This part closes the front end of a chair cart's welded steel frame. It carries two casters and one end of a sliding beam.

Datum: the frame's front face and centreline.
- Side rails: angles 30 x 30 x 3 mm, ledges inward and at the bottom, 500 mm over their outer faces.
- Casters: axes 202 mm either side, no more than 25 mm behind the front face. Each screws into an M10 weld nut, 17 mm across flats with a 12.4 mm pilot, under this part and level with the rails' underside.
- Beam: rests 3 mm above the rails' underside. Its M6 bolt has a 6.4 mm square neck and moves across the cart, 50 mm behind the front face, from 52 to 122 and from 136 to 206 mm right of centre.
- The bolt's wing nut, on top, needs 20 mm of finger room all round.

The beam's end brings up to 184 N. Shins and door frames meet the front. 2,000 a year.

One strip of 3 mm S235 does all of this, laser-cut and bent to a channel: a 70 mm ledge, a 30 mm wall and a 25 mm top folded back over the ledge. The top gives shins a rounded edge instead of a raw one, and still ends 25 mm short of the bolt's line.

The ledge fits between the rails' ledges. The wall stands on them, with its corners clipped 5 mm to clear the root radius.

Two slots, 80 x 7.2 mm, guide the bolt's neck and keep it from turning. The 16.4 mm strip outside them, its ends taken as free to turn, sees 184 × 80 / 4 / 24.6 = 150 MPa.

The 12.5 mm holes for the nuts sit 18.5 mm from the front. That leaves 6 mm between hole and bend, two thicknesses, so they can be cut flat without distorting in the brake.

The model, in FreeCAD:

```python
"""Front member."""

import math

import FreeCAD as App
import Part
from FreeCAD import Vector

WIDTH = 500
RAIL = 30  # both legs of the stock angle; its root and toe radii are not drawn
T = 3  # rails, front member and beam
ROOT_CLIP = 5  # the walls' corners clear the rails' root radius, and the weld fills the gap
SPAN = WIDTH - 2 * T  # between the rails' uprights
CLEAR_SPAN = WIDTH - 2 * RAIL  # between the rails' ledges
FRONT_TOP = 25
FRONT_LEDGE = 70
SLOT_L, SLOT_W, SLOT_X = 80, 7.2, (87, 171)  # leaves a 4 mm bridge; the beam's second bolt holes, 15 mm from its first, cover the widths skipped there
FRONT_SLOT = 50  # from the front face
LEG_X = 202  # casters, either side of the centreline
WELD_NUT_HOLE = 12.5
FRONT_CASTER_IN = 18.5
FRONT_HOLES = [(side * LEG_X, FRONT_CASTER_IN) for side in (-1, 1)]
FRONT_SLOTS = [(x, FRONT_SLOT) for x in SLOT_X]


def bent_section(t, length, ledge, height, top):
    """Sheet bent along x: a ledge toward +y, a wall and a top."""

    def point(y, z):
        return Vector(-length / 2, y, z)

    def line(a, b):
        return Part.makeLine(point(*a), point(*b))

    def arc(a, b, c):
        return Part.Arc(point(*a), point(*b), point(*c)).toShape()

    inner = 2 * t - t * math.sqrt(0.5)  # middle of each bend
    outer = 2 * t - 2 * t * math.sqrt(0.5)
    profile = Part.Wire([
        line((ledge, 0), (ledge, t)),
        line((ledge, t), (2 * t, t)),
        arc((2 * t, t), (inner, inner), (t, 2 * t)),
        line((t, 2 * t), (t, height - 2 * t)),
        arc((t, height - 2 * t), (inner, height - inner), (2 * t, height - t)),
        line((2 * t, height - t), (top, height - t)),
        line((top, height - t), (top, height)),
        line((top, height), (2 * t, height)),
        arc((2 * t, height), (outer, height - outer), (0, height - 2 * t)),
        line((0, height - 2 * t), (0, 2 * t)),
        arc((0, 2 * t), (outer, outer), (2 * t, 0)),
        line((2 * t, 0), (ledge, 0)),
    ])
    return Part.Face(profile).extrude(Vector(length, 0, 0))


def slot(x, y, length, width, depth):
    """Slot along x, centred on x and y, from z = 0 up."""
    r = width / 2
    c = length / 2 - r
    outline = Part.Wire([
        Part.makeLine(Vector(x - c, y - r, 0), Vector(x + c, y - r, 0)),
        Part.Arc(
            Vector(x + c, y - r, 0), Vector(x + c + r, y, 0), Vector(x + c, y + r, 0)
        ).toShape(),
        Part.makeLine(Vector(x + c, y + r, 0), Vector(x - c, y + r, 0)),
        Part.Arc(
            Vector(x - c, y + r, 0), Vector(x - c - r, y, 0), Vector(x - c, y - r, 0)
        ).toShape(),
    ])
    return Part.Face(outline).extrude(Vector(0, 0, depth))


t = T
ledge = FRONT_LEDGE
height = RAIL
top = FRONT_TOP
holes = FRONT_HOLES
slots = FRONT_SLOTS
foot = T

heel, tab = 2 * t, RAIL - T - t

member = bent_section(t, SPAN, ledge, height, top)
for side in (-1, 1):
    member = member.cut(
        Part.makeBox(
            2 * RAIL, 2 * ledge, heel, Vector(side * WIDTH / 2 - RAIL, -ledge, 0)
        )
    )
for side in (-1, 1):
    x = side * (SPAN - tab) / 2
    member = member.fuse(
        Part.makeBox(tab, t, heel - foot, Vector(x - tab / 2, 0, foot))
    )
member = member.removeSplitter()
for side in (-1, 1):
    x = side * (CLEAR_SPAN + t) / 2
    member = member.cut(
        Part.makeCylinder(t / 2, t, Vector(x, t, heel), Vector(0, -1, 0))
    )
for side in (-1, 1):
    x = side * SPAN / 2
    clip = Part.makePolygon([
        Vector(x + ROOT_CLIP, 0, foot),
        Vector(x, 0, foot + ROOT_CLIP),
        Vector(x - ROOT_CLIP, 0, foot),
        Vector(x, 0, foot - ROOT_CLIP),
        Vector(x + ROOT_CLIP, 0, foot),
    ])
    member = member.cut(Part.Face(clip).extrude(Vector(0, t, 0)))
for x, y in holes:
    member = member.cut(Part.makeCylinder(WELD_NUT_HOLE / 2, t, Vector(x, y, 0)))
for x, y in slots:
    member = member.cut(slot(x, y, SLOT_L, SLOT_W, t))

result = member.removeSplitter()
Part.show(result)
```
